Lower half of the watertight box that holds a pool robot's motors and battery. Datum: x from the centre plane, y rearward from midway between the axles, z up from the ground line.

- Gearmotors: two, 36 mm diameter, 76 mm long, axis y -109.3, z 80, faces at x ±133.5, four M3 holes on 29 mm. Their 8 mm shafts run out to x ±166 with a pinion hub from x 155.8; tooth force 128 N at x 165.
- Chassis: floor z 17.2, side walls from x 155 with 21 mm saddles round the shafts; screws from below at (±66, -22), (±100, -106), seat z 25. A key on the floor, 45.7 mm wide at y -53 and up to z 23.5, fits between the ribs at x ±24 under the box and locates it sideways.
- Brush hood in front: radius 46.2 about y -168.4, z 37.1. Filter chamber behind: y 12.5; under the flange its two eyes, z 95 to 97.4, reach forward to y 1.6 and hook round the screw bosses at (±36, 8).
- Cover: joint at z 104.
- Battery: 121 × 68 × 62 mm, 0.85 kg, centre y -50.5, z 60.6, held by a strap screwed at (±66.5, -68.5) and (±66.5, -32.5), z 40.
- Protection board: 176 × 24 mm at y -102.8, z 35, screwed at x ±63.

4 m of water; 20,000 a year.

Two motors end to end across the front and a battery behind them give a T. The front wall slopes back to clear the brush hood.

A lithium pack calls for a flame-retardant plastic, so it is PC-ABS V0, injection moulded. At 4 m the floor sees 39 kPa. It spans 113 mm front to rear and is 3.5 mm thick. Taken as a long clamped strip, without the ribs below it, it reaches 0.5 × 0.039 × 113² / 3.5² = 20 MPa.

The rim has a flange 11 mm wide with a gasket groove 2 mm deep, sixteen screw bosses outside the groove, and two dowels for the cover.

Each shaft leaves through a snout with room for two lip seals and, at its end, a plain bush 13 mm from the middle of the teeth. The bush takes the tooth force, so the seals don't. The snout lies in the chassis's saddle and so sets the gear mesh. A slide at each side forms it. The seals' lead-in stays within the bush's 16.6 mm bore, so the slide's core draws straight out; opened to 16.8 mm, it would leave an undercut of 0.1 mm all round.

Inside, sills and ribs bed the battery. Screw holes are blind, except the motors' eight, which need sealing washers.

CAD program (FreeCAD, mm):

```python
"""Box."""

import FreeCAD as App
import Part
from FreeCAD import Vector
from math import atan2, cos, radians, sin, tan

SIDES = (-1, 1)
DRAFT = 1
AXLE_Y, AXLE_Z = 145, 67
HULL_X = 158.5
MODULE = 2
RING_TEETH = 50
PINION_TEETH = 12
CENTRES = MODULE * (RING_TEETH - PINION_TEETH) / 2
MOTOR_ANGLE = 70
MOTOR_Y, MOTOR_Z = -AXLE_Y + CENTRES * sin(radians(MOTOR_ANGLE)), AXLE_Z + CENTRES * cos(radians(MOTOR_ANGLE))
PILOT_S = 2.3
CLEAR_S = 3.3
BOSS_S = 6.4
PILOT_L = 2.8
BOSS_L = 7.2
BOX = [(138, -133), (138, -85), (76, -85), (76, 1), (-76, 1), (-76, -85), (-138, -85), (-138, -133)]
BOX_R = 7
BOX_WALL = 3.5
BOX_Z = 25
BOX_RIM = 104
BOX_FLANGE = 11
FLANGE_T = 4
GROOVE = (-0.8, 2.8)
GROOVE_DEPTH = 2
BOX_SCREWS = [(26, -140), (84, -140), (140, -135), (140, -83), (84, -77), (83, -37), (78, 3), (36, 8)]
BOX_FEET, BOX_DOWELS, BOX_RIBS = [(66, -22), (100, -106)], [(55, -140), (-12, 8)], (24, 48)
DOWEL_D = 4
MOTOR_X = 133.5
MOTOR_PCD = 29
MOTOR_PAD = 138.5
PILOT_D = 14
SEAL_D = 16
SEAL_W = 5
SHAFT_BUSH_D, SHAFT_BUSH_X, SNOUT_D = 16.6, (149.3, 155.3), 21.4
GUARD_BOARD, GUARD_BOARD_Y, GUARD_BOARD_Z, GUARD_BOARD_SCREWS = (176, 24), -102.8, 35, 63
CELL_L = 65
CELL_PITCH = 19.6
SERIES = 6
PARALLEL = 3
PACK_Y = -50.5
PACK_Z = 60.6
HOLDER_D = 22.2
HOLDER_LUG = 1.2
PACK_X, PACK_H = (((count - 1) * CELL_PITCH + HOLDER_D) / 2 for count in (SERIES, PARALLEL))  # from the middle to its side and its top
PACK_FOOT = 40
PACK_SCREWS = (66.5, 18)


def across(wire, x0, x1):
    """A side outline that lies at x = 0, drawn out from x0 to x1."""
    return Part.Face(wire).translated(Vector(x0, 0, 0)).extrude(Vector(x1 - x0, 0, 0))


def side_view(points):
    return Part.makePolygon([Vector(0, *p) for p in points + points[:1]])


def lean(height, angle=DRAFT):
    return abs(height) * tan(radians(angle))


def post(at, d, z0, z1, angle=DRAFT):
    """A round post at (x, y), d across at z0, that tapers toward z1; a negative angle widens it."""
    base, axis = Vector(*at, z0), Vector(0, 0, 1 if z1 > z0 else -1)
    if not angle:
        return Part.makeCylinder(d / 2, abs(z1 - z0), base, axis)
    return Part.makeCone(d / 2, d / 2 - lean(z1 - z0, angle), abs(z1 - z0), base, axis)


def bore(at, d, z0, z1):
    return post(at, d, z0, z1, 0)


def frame(x, y, z, r=0, grow=0):
    """A level rectangle between limits, with corners of radius r, grown all round."""
    x, y = (sorted(v) if isinstance(v, (tuple, list)) else (-v, v) for v in (x, y))
    return cornered([(x[0], y[0]), (x[1], y[0]), (x[1], y[1]), (x[0], y[1])], z, r, grow)


def cornered(points, z, r=0, grow=0):
    """A level polygon, given anticlockwise, with rounded corners, grown all round."""
    points = [Vector(*p, z) for p in points]
    size = r
    edges, ends = [], []
    for before, p, after in zip(points[-1:] + points, points, points[1:] + points[:1]):
        u, v = (p - before).normalize(), (after - p).normalize()
        turn = atan2(u.cross(v).z, u.dot(v))
        out = (u + v).cross(Vector(0, 0, 1)).normalize()
        p, side = p + out * (grow / cos(turn / 2)), 1 if turn > 0 else -1
        r = max(size + side * grow, 0.4) if size else 0
        reach = r * tan(abs(turn) / 2)
        a, b = p - u * reach, p + v * reach
        ends.append((a, b))
        edges.append([Part.Arc(a, p - out * (side * r * (1 / cos(turn / 2) - 1)), b).toShape()] if r else [])
    return Part.Wire([e for arc, (_, a), (b, _) in zip(edges, ends, ends[1:] + ends[:1]) for e in (*arc, Part.LineSegment(a, b).toShape())])


def skinned(*wires):
    return Part.makeLoft(list(wires), True, True)


def pad(x, y, z0, z1, r=0, angle=DRAFT, grow=0):
    """A rib or block between limits at z0 that tapers toward z1; a negative angle widens it."""
    return skinned(frame(x, y, z0, r, grow), frame(x, y, z1, r, grow - lean(z1 - z0, angle)))


def mirrored(points):
    return [(side * x, *rest) for x, *rest in points for side in SIDES]


def polar(r, angle):
    return r * cos(radians(angle)), r * sin(radians(angle))


def on_axis(profile):
    """A solid of revolution about z from a closed row of (radius, height)."""
    section = Part.Face(Part.makePolygon([Vector(r, 0, z) for r, z in profile + profile[:1]]))
    return section.revolve(Vector(0, 0, 0), Vector(0, 0, 1), 360)


def axle_plane(side, y, z=AXLE_Z, x=HULL_X):
    """z points outward along the axle, x up."""
    return App.Placement(Vector(side * x, y, z), App.Rotation(Vector(0, 0, 1), Vector(0, -side, 0), Vector(side, 0, 0)))


def box_outline(z, grow=0.0):
    return cornered(BOX, z, BOX_R, grow)


def box_body(z0, z1, grow=0.0):
    """The T-shaped box between two heights; it is widest at its rim."""
    return skinned(*[box_outline(z, grow - lean(z - BOX_RIM)) for z in (z0, z1)])


def box_ring(z0, z1, inner, outer):
    whole, room = (Part.Face(box_outline(z0, grow)).extrude(Vector(0, 0, z1 - z0)) for grow in (outer, inner))
    return whole.cut(room)


def box_tub(depth=0.0):
    """The tub's outside, or the room so far within it; its front gives way to the brush."""
    relief = across(side_view([(-135 + depth, 76 + depth / 4), (-119.8 + depth, 52 + depth / 4), (-119.1 + depth, 15), (-150, 15), (-150, 76)]), -160, 160)
    return box_body(BOX_Z + depth, BOX_RIM + depth, -depth).cut(relief)


def motor_plane(side, x=MOTOR_X):
    return axle_plane(side, MOTOR_Y, MOTOR_Z, x)


MOTOR_SCREWS = [polar(MOTOR_PCD / 2, 45 + 90 * k) for k in range(4)]
SNOUT, DRIVE_SNOUT = 2 * SEAL_W + 1, HULL_X - 0.2 - MOTOR_PAD
PACK_FEET = mirrored([(PACK_SCREWS[0], PACK_Y + s * PACK_SCREWS[1]) for s in SIDES])
GUARD_FEET = [(s * GUARD_BOARD_SCREWS, GUARD_BOARD_Y) for s in SIDES]


def seal_bore(floor, pilot):
    """Along z: a pilot for the motor up to the floor, then the seat of two lip seals with its lead-in, which stays within the bush's bore."""
    r = SEAL_D / 2
    return on_axis([(0, -1), (pilot / 2, -1), (pilot / 2, floor), (r, floor), (r, floor + SNOUT - 0.6), (r + 0.25, floor + SNOUT), (0, floor + SNOUT)])


def motor_holes(side):
    wall, r, (seat, end) = MOTOR_PAD - MOTOR_X, SHAFT_BUSH_D / 2, (x - MOTOR_X for x in (SHAFT_BUSH_X[0], MOTOR_PAD + DRIVE_SNOUT))
    mouth = on_axis([(0, seat), (r, seat), (r, end - 3), (r + 0.4, end), (0, end)])
    holes = [seal_bore(wall, PILOT_D + 0.1), mouth, *(bore(at, CLEAR_S, -1, wall) for at in MOTOR_SCREWS)]
    return [hole.transformed(motor_plane(side).toMatrix()) for hole in holes]


def cradle():
    """Beds the pack: a sill under each holder, and ribs that bear on the holders' lugs, from the rear wall and from a bulkhead in front."""
    floor, end, top = BOX_Z + BOX_WALL - 1, CELL_L / 2 + HOLDER_LUG, PACK_Z + CELL_PITCH - 2
    sills = [pad(PACK_X, (y - 1.5, y + 1.5), floor, PACK_Z - PACK_H) for y in (PACK_Y + s * (CELL_L / 2 - 1) for s in SIDES)]
    spans = ((PACK_Y + end + 0.4, BOX[3][1] - 2.5), (GUARD_BOARD_Y + GUARD_BOARD[1] / 2 + 1, PACK_Y - end - 0.4))
    ribs = [pad((k * CELL_PITCH - 0.8, k * CELL_PITCH + 0.8), y, top, floor, angle=-0.55) for k in (-2, 0, 2) for y in spans]
    bulkhead = pad(BOX[2][0] + 4, (PACK_Y - end - 2.6, PACK_Y - end - 0.6), PACK_Z, floor, angle=-0.55).common(box_tub(BOX_WALL / 2))
    return [*sills, *ribs, bulkhead]


def make_box():
    floor = BOX_Z + BOX_WALL
    box = box_tub().fuse([box_ring(BOX_RIM - FLANGE_T, BOX_RIM, -2, BOX_FLANGE)]).removeSplitter()
    box = box.fuse([post(at, BOSS_S, BOX_RIM - 1, BOX_RIM - 11) for at in mirrored(BOX_SCREWS)]).removeSplitter()
    ribs = [pad((x - 1, x + 1), (-112, -6), BOX_Z, BOX_Z - 5) for x in (s * rib for rib in BOX_RIBS for s in SIDES)]
    ribs += [pad(70, (y - 1, y + 1), BOX_Z, BOX_Z - 5) for y in (-92, -66, -40)]
    box = box.fuse(ribs).removeSplitter()
    box = box.cut(box_tub(BOX_WALL))
    box = box.cut(box_ring(BOX_RIM - GROOVE_DEPTH, BOX_RIM + 1, *GROOVE))
    box = box.cut([post(at, PILOT_S + 0.1, BOX_RIM, BOX_RIM - 9.7, 0.6) for at in mirrored(BOX_SCREWS)])
    box = box.fuse([post(at, DOWEL_D, BOX_RIM, BOX_RIM + FLANGE_T - 0.5, 2) for at in BOX_DOWELS] + cradle()).removeSplitter()
    # a seat for each gearmotor, inside and outside, and the snout with its seals and its bush, which lies in the chassis's saddle
    for s in SIDES:
        seat = side_view([(MOTOR_Y - 14.3, MOTOR_Z - 15), (MOTOR_Y + 14.3, MOTOR_Z - 15), (MOTOR_Y + 15, BOX_RIM - 2.5), (MOTOR_Y - 15, BOX_RIM - 2.5)])
        box = box.fuse(across(seat, s * 136, s * MOTOR_PAD)).removeSplitter()
        box = box.fuse([pad((s * MOTOR_X, s * 136), (MOTOR_Y + y - 2.5, MOTOR_Y + y + 2.5), MOTOR_Z + 14, MOTOR_Z - 50, angle=0).common(box_tub(BOX_WALL / 2)) for _, y in MOTOR_SCREWS[::2]]).removeSplitter()
        snout = post((0, 0), SNOUT_D, 0, DRIVE_SNOUT, 0.6)
        box = box.fuse(snout.transformed(motor_plane(s, MOTOR_PAD).toMatrix())).removeSplitter()
        box = box.cut(motor_holes(s))
    # bosses for the pack's strap and the protection board; the feet are blind from below
    for at, top in [(at, PACK_FOOT) for at in PACK_FEET] + [(at, GUARD_BOARD_Z) for at in GUARD_FEET]:
        box = box.fuse(post(at, BOSS_S, floor - 1, top))
        box = box.cut(post(at, PILOT_S + 0.1, top, top - 8.5, 0.6))
    for at in mirrored(BOX_FEET):
        box = box.fuse(post(at, BOSS_L, floor - 1, BOX_Z + 13.5))
        box = box.cut(post(at, PILOT_L, BOX_Z, BOX_Z + 11.3, 0.6))
    return box.removeSplitter()


result = make_box()
Part.show(result)
```
